Please design the shaft that carries and turns the disc of a DN100 water valve, 5,000 a year. Heights are from the pipe's axis.

It enters from the top through:
- bushes of 18 mm bore at 146.5 to 164.5 and at 57 to 77, with an O-ring of 17.5 x 2.5 mm in a 22 mm bore just under the upper one;
- the disc's hub, +48 to -48: an 18 mm round hole down to -15, then a hexagon 16 mm across flats;
- a bush of 15 mm bore at -71 to -56, in a blind hole that ends at -76.

A 5 mm pin in the hub at +27, square to one flat, reaches to 4 mm from the shaft's centre. It must hold the shaft in against 404 N but carry no torque. The actuator's 14 mm square socket sits above a joint face at 165, with 16 mm of depth to use. Two of its sides lie parallel to the flat that the pin is square to.

Worst loads are 139 N m, and 6.45 kN across the lowest bush. Water reaches the shaft.

Torque and bending are high and the shaft is wet, so I use 420 stainless, bought as quenched and tempered bar that yields at about 600 MPa. It is turned from bar, milled and ground.

Diameters fall from 17.94 to 14.94 mm, so the shaft enters from the top. The foot starts at -46.5, 17 mm from the middle of its bush, and bends at 6,450 x 17 / 327 = 335 MPa.

The square is 13.86 mm. At 138.5 N m its shear is 138,500 / (0.208 x 13.86³) = 250 MPa, or 433 equivalent. It ends 16 mm above the joint, with a 1 mm chamfer to find the socket.

Six flats, 15.9 mm across, drive the disc. They run out in R5 curves above the hub's hexagon, so there is no sharp step. Their corners stay within the round, so they pass the 18 mm bores.

A blind hole of 5.5 mm, 6 mm deep, leaves the pin free all round. It holds the shaft endwise only.

CAD program (OpenSCAD, mm):

```openscad
// Stem.

$fn = 96;

PAD_Y = 165;
NECK_BUSH = [18, 20, 20];
BOSS_BUSH = [15, 17, 15];
STEM_D = NECK_BUSH[0];
FOOT_D = BOSS_BUSH[0];
STEM_PLAY = 0.06;
FOOT_TOP = 46.5;
STEM_END = 73;
HEX = 16;
HEX_PLAY = 0.1;
FLATS_Y = -8;
FLATS_R = 5;
// ISO 5211 square
SQUARE = 14;
SQUARE_PLAY = 0.14;
SQUARE_L = 16;
SQUARE_LEAD = 1;
STEM_TOP = 16;
PIN_Y = 27;
KEEPER_D = 5.5;
KEEPER_DEPTH = 6;

top = PAD_Y + STEM_TOP;
eps = 0.01;

// The room that a drill leaves below z = 0.
module drill(d, depth, angle = 140) {
    tip = depth + d / 2 / tan(angle / 2);
    rotate_extrude()
        polygon([[0, 0], [0, -tip], [d / 2, -depth], [d / 2, 0]]);
}

// Radius and height, from the foot to the drive end.
function stem_profile() =
    let (r = (STEM_D - STEM_PLAY) / 2, foot = (FOOT_D - STEM_PLAY) / 2)
    [
        [foot - 1, -STEM_END],
        [foot, 2 - STEM_END],
        [foot, -FOOT_TOP],
        [r, 3 - FOOT_TOP],
        [r, top - 1.5],
        [r - 1.5, top]
    ];

module turned() {
    rotate_extrude()
        polygon(concat([[0, -STEM_END]], stem_profile(), [[0, top]]));
}

module shank() {
    translate([0, 0, -STEM_END - eps])
        cylinder(r = STEM_D, h = top - SQUARE_L + STEM_END + eps);
}

module drive_square() {
    side = SQUARE - SQUARE_PLAY;
    translate([0, 0, top - SQUARE_L - eps])
        hull() {
            linear_extrude(SQUARE_L - SQUARE_LEAD + eps)
                square(side, center = true);
            linear_extrude(SQUARE_L + eps)
                square(side - 2 * SQUARE_LEAD, center = true);
        }
}

module flat() {
    translate([0, (HEX - HEX_PLAY + 3 * FLATS_R) / 2, FLATS_Y - STEM_END / 2])
        rotate([90, 0, 90])
            linear_extrude(HEX, center = true)
                offset(r = FLATS_R)
                    square([FLATS_R, STEM_END - 2 * FLATS_R], center = true);
}

module keeper() {
    translate([0, -STEM_D / 2, PIN_Y])
        rotate([90, 0, 0])
            drill(KEEPER_D, KEEPER_DEPTH, 118);
}

module stem() {
    difference() {
        intersection() {
            union() {
                drive_square();
                shank();
            }
            turned();
        }
        for (k = [0:5])
            rotate([0, 0, 60 * k])
                flat();
        keeper();
    }
}

stem();
```
